Design the hub for the small wheels of a towed shopping basket, 300,000 a year. Datum: the wheel's centre.

It turns on a fixed, zinc-plated steel axle, 5.95 mm in diameter, between the axle's head and a moulded housing. Those two faces are at most 20.75 mm apart, and the hub should nearly fill the gap. A soft TPE tread, 12 mm wide and 40 mm across, will be moulded over it. Leave it about 3 mm of thickness. The tread must not peel or walk off sideways, and we don't use glue.

The worst load is 167 N on one wheel, at a kerb. It runs at walking pace on wet, gritty floors. The cost leaves no room for a separate bearing.

With no separate bearing, the hub's own bore runs on the axle, so I make it as long as the gap allows: 20 mm. At 167 N the pressure is 167 / (6 × 20) = 1.4 MPa. Acetal would wear better there, but TPE grades that bond in the mould are common for PP, and the tread has to hold without glue. So it is PP, and I accept the wear.

The rim is 34 mm across, which leaves 3 mm for the tread. A ridge round its middle, 2 wide and 1 high, keys the tread against walking off; the mould's gate hides there too. A 2.5 mm web and six ribs join the rim to an 11 mm boss, so no section is thick enough to sink.

One pin forms the whole bore, from 6.1 mm at one end to 6.5 at the other. Drafted from both ends, it would touch the axle only in the middle and rock; drafted one way, it lies along the axle.

CAD program (CadQuery, mm):

```python
"""Wheel hub. A long boss, web, ribs and rim, with a ridge that keys the tyre. Its bore is drafted one way only, so that it lies on the axle from end to end."""

from math import radians, tan
import cadquery as cq

WALL = 2.5
DRAFT = 1
FINE_DRAFT = 0.6
WHEEL_W = 20
TYRE_W = 12
HUB_D, HUB_BOSS_D, HUB_RIBS, HUB_RIB, HUB_RIDGE = 34, 11, 6, 1.5, 1
AXLE_BORE = 6.1


def slope(angle):
    return tan(radians(angle))


bore, boss, r, half = AXLE_BORE / 2, HUB_BOSS_D / 2, HUB_D / 2, TYRE_W / 2
lean = half * slope(DRAFT)

body = (
    cq.Workplane("XZ")
    .polyline([
        (0, 0), (r + HUB_RIDGE, 0), (r + HUB_RIDGE, HUB_RIDGE), (r, HUB_RIDGE), (r - lean, half), (r - WALL + lean, half), (r - WALL, WALL / 2),
        (boss + 2 * lean, WALL / 2), (boss, WHEEL_W / 2), (0, WHEEL_W / 2),
    ])
    .close()
    .revolve(360, (0, 0, 0), (0, 1, 0))
)
ribs = (
    cq.Workplane("XY")
    .polarArray((boss + r - WALL) / 2, 0, 360, HUB_RIBS)
    .rect(r - boss, HUB_RIB)
    .extrude(half - 1, taper=DRAFT)
)
axle = cq.Solid.makeCone(bore + WHEEL_W * slope(FINE_DRAFT), bore, WHEEL_W, pnt=cq.Vector(0, 0, -WHEEL_W / 2))

result = body.union(ribs).mirror("XY", union=True).cut(cq.Workplane(obj=axle))
```
